Outer plate of a grab's wide jaw, from pivot to tooth; 240 a year. Origin: pivot, x outward, y up, z from the jaw's middle.

- Inner face at z 185, against web and cross bar. Fixed cheek at z 218.
- Pivot tube, 80 mm outside, ends at z 207; a 79 mm bush flange follows to z 217.
- Ram pin collar at (540, −31), with a 66 mm spigot.
- Belly plate, 25 mm thick, inner radius 580 about (200, −662), from 62.5° to 103°, passing under the plate to z 223.
- Tooth adapter: 68 mm wide block, top at y −488, centre x 752 and z 207, so that its legs stand 7 mm proud of the plate's outer face. Legs 30 mm thick run up the tine's edges, 50 mm inside and 84 mm outside; their inner faces lie 21 and 19 mm from the centre at the root, 32 and 25 mm at the tips.

The welding jig needs one 12 mm rod through both plates. Tooth force is 24 kN at (752, −652), among stones.

Stone grinds along this plate's edges, so it is 30 mm wear steel of 450 HB, as thick as the adapter's legs. It is plasma-cut, bored for tube and collar, and welded with preheat. It leaves 3 mm to the fixed cheek.

The tine narrows from the ram pin to 68 mm at the tooth. It is weakest at its foot, where the adapter's pockets leave 39 mm: 24 kN × 164 mm gives 518 MPa on the plate alone, about half this steel's yield.

The 80.3 mm pivot hole takes both the tube's end and the bush flange, so the flange costs no width. Round it the plate has a 66 mm radius. A recess 25.2 mm deep receives the belly plate, which then bears on the plate's edge and not on its weld alone.

Tapered pockets at the foot take the adapter's legs with a 0.5 mm gap. The jig's 12 mm hole sits near the ram pin, where the plate is deep.

The model, in FreeCAD:

```python
"""Wide side plate. Here z starts at its inner face, which is z 185 from the jaw's middle."""

import math
import FreeCAD as App
import Part
from FreeCAD import Vector


def polar(radius, angle, centre=(0, 0)):
    return (centre[0] + radius * math.cos(math.radians(angle)), centre[1] + radius * math.sin(math.radians(angle)))


OPENING = 1650
PIVOT_X, PIVOT_Z = 77, 652
ANCHOR_X, ANCHOR_Z = 190, 704  # the rams' pins under the turntable
BOSS_SPIGOT_D = 66
WELD_PLAY = 0.3
BOSS_HOLE = BOSS_SPIGOT_D + WELD_PLAY
RAM_CLOSED = 435
SIDE_T = 30
ROOT_GAP = 2
BELLY_R = 580
BELLY_T = 25
TOOTH_L = 146
TOOTH_TIP = 8
ADAPTER_H = 18
LEGS = ((-1, 50, 21, 32), (1, 84, 19, 25))  # way, length, then from the tine's middle: inner face at root and tip
LEG_GAP = 0.5
TINE_X, TINE_END, TINE_HALF = OPENING / 2 - PIVOT_X + TOOTH_TIP / 2, TOOTH_L + ADAPTER_H - PIVOT_Z, 34
TUBE_D = 80
ANCHOR = (ANCHOR_X - PIVOT_X, ANCHOR_Z - PIVOT_Z)

ROOT_R, HEEL, RAM_ANGLE = 66, 26, -11
SADDLE, HUMP, SHOULDER = (145, 68), (284, 154), (655, 16)
BACK_R, INNER_R = 820, 470
BELLY_CENTRE, BELLY_FROM, BELLY_TO = (200, -662), 103, 62.5

RAM_PIN = polar(RAM_CLOSED, RAM_ANGLE, ANCHOR)
JIG_HOLE = polar(78, 20, RAM_PIN)
JIG_HOLE_D = 12


def arc(start, end, radius):
    """The shorter arc between two points, clockwise if the radius is positive."""
    half = (end - start) * 0.5
    sagitta = abs(radius) - math.sqrt(radius ** 2 - half.Length ** 2)
    left = Vector(-half.y, half.x, 0).normalize()
    return Part.Arc(start, start + half + left * math.copysign(sagitta, radius), end)


def outline(*steps):
    """A plate with a closed outline through corners (x, y) or (x, y, rounding). A number between two corners is
    the radius of an arc, positive if it turns clockwise."""
    corners = [step for step in steps if isinstance(step, tuple)]
    edges = []
    here, radius = Vector(*steps[0][:2], 0), 0
    for step in (*steps[1:], steps[0]):
        if not isinstance(step, tuple):
            radius = step
            continue
        there = Vector(*step[:2], 0)
        curve = arc(here, there, radius) if radius else Part.LineSegment(here, there)
        edges.append(curve.toShape())
        here, radius = there, 0
    solid = Part.Face(Part.Wire(edges)).extrude(Vector(0, 0, SIDE_T))
    for x, y, rounding in (corner for corner in corners if len(corner) == 3):
        middle = Vector(x, y, SIDE_T / 2)
        solid = solid.makeFillet(rounding, [e for e in solid.Edges if (e.CenterOfMass - middle).Length < 0.001])
    return solid


def hole(at, d):
    return Part.makeCylinder(d / 2, SIDE_T + 2, Vector(*at, -1))


def belly_point(depth, angle):
    return polar(BELLY_R + depth, angle, BELLY_CENTRE)


def heel_point(x, depth):
    return (x, BELLY_CENTRE[1] + math.sqrt((BELLY_R + depth) ** 2 - (x - BELLY_CENTRE[0]) ** 2))


def leg_seats():
    """What is cut from a tine's end for the adapter's legs."""
    seats = []
    for way, length, leg_root, leg_tip in LEGS:
        root, tip, outside = [TINE_X + way * x for x in (leg_root - LEG_GAP, leg_tip - LEG_GAP, 80)]
        top = TINE_END + length + ROOT_GAP
        seats.append(outline((root, TINE_END), (tip, top, ROOT_GAP), (outside, top), (outside, TINE_END)))
    return seats


seat, start, end = BELLY_T + 0.2, BELLY_FROM + 0.1, BELLY_TO - 0.1  # the recess for the belly plate
plate = outline((0, ROOT_R), -ROOT_R, (-ROOT_R, 0), -ROOT_R, (0, -ROOT_R), (HEEL, -ROOT_R, 10),
                (*heel_point(HEEL, 0), 20), BELLY_R, belly_point(0, start), belly_point(seat, start),
                BELLY_R + seat, belly_point(seat, end), INNER_R, (TINE_X - TINE_HALF, TINE_END),
                (TINE_X + TINE_HALF, TINE_END), -BACK_R, (*SHOULDER, 110), (*HUMP, 70), (*SADDLE, 220))
holes = [hole((0, 0), TUBE_D + WELD_PLAY), hole(RAM_PIN, BOSS_HOLE), hole(JIG_HOLE, JIG_HOLE_D)]
for tool in holes + leg_seats():
    plate = plate.cut(tool)

result = plate.removeSplitter()
Part.show(result)
```
